Spacers hold a quadcopter's battery platform above its hub, with the flight controller between the two.

- Each one stands between two flat plates, 1.6 mm thick, whose facing sides are 25 mm apart.
- An M3 x 6 button-head screw comes through a 3.2 mm hole in each plate, on the spacer's axis.
- Four spacers share a 200 g pack, in flight and in a flat drop from 100 mm.
- The controller's edge comes within 14 mm of the axis.
- Students take the platform off and refit it, so the fixing must bear repeated use.
- 8,000 a year.

Repeated screwing calls for metal threads, so the post is aluminium 6061-T6. It is sawn from 5 mm round bar and faced, drilled and tapped at each end. Using the bar's own diameter leaves the outside unmachined.

The 25 mm length is the gap between the plates. After 1.6 mm of plate, a 6 mm screw has 4.4 mm left, and the thread is 6 mm deep, so the screw clamps before it bottoms. The hole is drilled 7.5 mm deep to give the tap room. About 9 mm of solid bar remains between the two drill points.

Around the M3 thread the wall is 1 mm. Each post carries only 0.5 N of pack weight in level flight. A countersink of 3.3 mm starts the screw, and the outer edges have 0.3 mm chamfers.

CAD program (CadQuery, mm):

```python
"""Post."""

import math
import cadquery as cq

M3 = 3
M3_CORE = 2.5
POST_D, POST_H = 5, 25
POST_THREAD, POST_DRILLED, POST_MOUTH = 6, 7.5, 3.3
EDGE = 0.3  # chamfer of turned edges
DRILL_POINT = 140


def point_depth(d):
    """How far a drill's point reaches past its full diameter."""
    return d / 2 / math.tan(math.radians(DRILL_POINT / 2))


hole = (
    cq.Workplane("XZ")
    .polyline(
        [
            (0, 0),
            (POST_MOUTH / 2, 0),
            (M3 / 2, (POST_MOUTH - M3) / 2),
            (M3 / 2, POST_THREAD),
            (M3_CORE / 2, POST_THREAD),
            (M3_CORE / 2, POST_DRILLED),
            (0, POST_DRILLED + point_depth(M3_CORE)),
        ]
    )
    .close()
    .revolve(360, (0, 0), (0, 1))
)

post = (
    cq.Workplane("XY")
    .circle(POST_D / 2)
    .extrude(POST_H)
    .edges("%CIRCLE")
    .chamfer(EDGE)
    .cut(hole)
    .cut(hole.mirror("XY").translate((0, 0, POST_H)))
)

result = post
```
